It drives the abrasive belt of an upright sander. Heights are from the belt's mid-height, on the spindle's axis.
- Belt: 100 mm wide, at 7 to 9 m/s with the spindle at 2,000 rpm.
- It is pressed on a steel sleeve of 23.04 mm between heights -15 and +15, against a 25 mm shoulder at -15.
- Above, a fixed bearing head of 39.5 mm diameter comes down inside the belt to height 26. It hangs from a fixed arm, whose underside over the drum is at height 55.
- Below, a 2 mm washer turned by the spindle lies with its upper face at -54. It has four lands, each no more than 32 degrees wide, with gaps between them from a radius of 26 mm out to the rim at 33 mm. The drum takes its torque, 1.3 Nm, from these lands, and must drop into place by hand.
- Wood dust; 20,000 a year.

At 2,000 rpm a 76 mm drum gives 8.0 m/s, the middle of the range. It is 108 mm long, 4 mm more than the belt at each end, and its top at 54 runs 1 mm under the arm.

The bearing head reaches down inside, so the drum must be hollow from above. I put a 4 mm web at mid-height with a short hub, 30 mm long, and leave both ends open. The hub's top at 15 clears the head by 11 mm. This shape is also easy to die-cast in A380: the die parts at the middle, and each half draws out along the axis, with the inside of the rim tapering from 68 to 70 mm.

Four ribs run down inside the rim and end 2 mm below it as dogs, which drop into the washer's gaps. At a radius of about 30 mm they share some 43 N. The rim is turned after casting so that it runs true, and the hub is bored to 23 mm for the press fit.

The model, in CadQuery:

```python
"""Drum."""

import cadquery as cq

FAN_T = 2
FAN_LAND = 32
DRUM_R = 38
DRUM_H = 108
HUB_BORE = 23

half = DRUM_H / 2

# A half section (radius, z) revolved about z
drum = (
    cq.Workplane("XZ")
    .polyline([
        (HUB_BORE / 2, -15), (HUB_BORE / 2, 15),
        (14.5, 15), (15, 2), (34, 2), (35, half),
        (DRUM_R, half), (DRUM_R, -half),
        (35, -half), (34, -2), (15, -2), (14.5, -15),
    ])
    .close()
    .revolve(360, (0, 0, 0), (0, 1, 0))
)

# Round the web into the hub and the rim
drum = (
    drum.edges("%CIRCLE")
    .filter(lambda e: abs(abs(e.Center().z) - 2) < 0.01)
    .fillet(1.5)
)

# Four dogs reach into the fan washer, whose lands drive them
dog = (
    cq.Workplane("XY")
    .center(31.5, 2.2)
    .rect(9, 6)
    .extrude(half + FAN_T, taper=1)
    .mirror("XY")
)
for k in range(4):
    drum = drum.union(dog.rotate((0, 0, 0), (0, 0, 1), FAN_LAND + 90 * k))

result = drum
```
